The shaft of a direct-drive drone motor turns with the rotor at up to 3,600 rpm. Quantity: 2,000 a year.

Heights are from the underside of the lower bearing:

- Bearings 12 x 24 x 6 mm at 0 to 6 and 20.5 to 26.5, with a spacer between their inner rings and a 12 mm shim on top, up to 28.
- Rotor bell from 28 to 34.5, bored 12.96 mm. Magnets and propeller both fasten to it, so the torque bypasses the shaft.
- Propeller hub on the bell, bored 16.05 mm, which the shaft must centre.
- A 2.5 mm plate above the hub, underside at 56.8, with a 5.2 mm centre hole. It needs support and centring in the middle.
- An M5 screw with a washer, from below, clamps the inner rings.

The propeller pulls the bell upward with 137 N at peak. The motor stands in wet, chemical air.

Thrust tries to pull the bell off the top, so the shaft carries a head there, 16 mm across and 3 mm high, resting on the bell. The pull then runs down to the M5 screw: 137 N on 14 mm² is 10 MPa. The same head centres the propeller hub with 0.05 mm of play.

I turn it from stainless 303, which cuts well and needs no coating on its fits. The seats are ground: 12.005 mm for a light press in the bearings, and 13 mm for a 0.04 mm press in the bell. The larger bell seat lets the bearing end pass through the bell freely.

The lower end stops 0.3 mm inside the bearing, so the screw's washer clamps rings, spacer and shim, and never bottoms on the shaft. The M5 thread is 11 mm deep.

Above the head an 8 mm post rises to the plate's underside, and a 5 mm tip enters its hole.

CAD program (FreeCAD, mm):

```python
"""Motor shaft. The underside of the lower bearing, from which the brief counts heights, lies at z = 13.5."""

import FreeCAD as App
import Part
from FreeCAD import Vector

PITCH = {2.5: 0.45, 3: 0.5, 4: 0.7, 5: 0.8, 6: 1}
ROOT_H = 10
BEARING, BEARING_Z = (12, 24, 6), (13.5, 34)
JOURNAL = BEARING[0] + 0.005
MOTOR_TOP = 48
BELL_WEB = 6.5
SHAFT_SHORT = 0.3
BELL_SEAT = 13
SHAFT_HEAD = (16, 3)
SHAFT_TAP = 11
POST_D = 8
POST_TIP = 5
HUB_SEAT = 10.5
WASHER_T = 0.5
STRAP_T = 2.5
WAVE_H = 0.8
BLADE_Z = MOTOR_TOP + HUB_SEAT + WAVE_H + WASHER_T
STRAP_Z = BLADE_Z + ROOT_H + WASHER_T
MOTOR_SHAFT = [(0, BEARING_Z[0] + SHAFT_SHORT), (JOURNAL / 2, BEARING_Z[0] + SHAFT_SHORT, 0.5), (JOURNAL / 2, MOTOR_TOP - BELL_WEB + 0.1),
               (BELL_SEAT / 2, MOTOR_TOP - BELL_WEB + 0.6), (BELL_SEAT / 2, MOTOR_TOP), (SHAFT_HEAD[0] / 2, MOTOR_TOP),
               (SHAFT_HEAD[0] / 2, MOTOR_TOP + SHAFT_HEAD[1], 0.5), (POST_D / 2, MOTOR_TOP + SHAFT_HEAD[1]),
               (POST_D / 2, STRAP_Z), (POST_TIP / 2, STRAP_Z), (POST_TIP / 2, STRAP_Z + STRAP_T + 0.5, 0.5), (0, STRAP_Z + STRAP_T + 0.5)]


def under(x, y, z):
    """A place whose z points down."""
    return App.Placement(Vector(x, y, z), App.Rotation(Vector(1, 0, 0), 180))


def chamfered(corners):
    """The points of an outline, with the chamfers of its corners laid out."""
    points = []
    for before, corner, after in zip([corners[-1], *corners], corners, [*corners[1:], corners[0]]):
        here = Vector(corner[0], 0, corner[1])
        if len(corner) > 2:
            for p in (before, after):
                points.append(here + (Vector(p[0], 0, p[1]) - here).normalize() * corner[2])
        else:
            points.append(here)
    return points


def revolved(corners):
    """The solid of a half section that is revolved about z."""
    points = chamfered(corners)
    section = Part.Face(Part.makePolygon(points + points[:1]))
    return section.revolve(Vector(0, 0, 0), Vector(0, 0, 1), 360)


def tapped_hole(size, depth):
    """A blind tapped hole that opens at z = 0: thread, tap drill and point."""
    core, bottom = (size - PITCH[size]) / 2, -depth - 2.5 * PITCH[size]
    return revolved([(0, 0), (size / 2, 0), (size / 2, -depth), (core, -depth), (core, bottom), (0, bottom - 0.6 * core)])


shaft = revolved(MOTOR_SHAFT)
hole = tapped_hole(5, SHAFT_TAP)
hole.Placement = under(0, 0, BEARING_Z[0] + SHAFT_SHORT)

result = shaft.cut(hole)
Part.show(result)
```
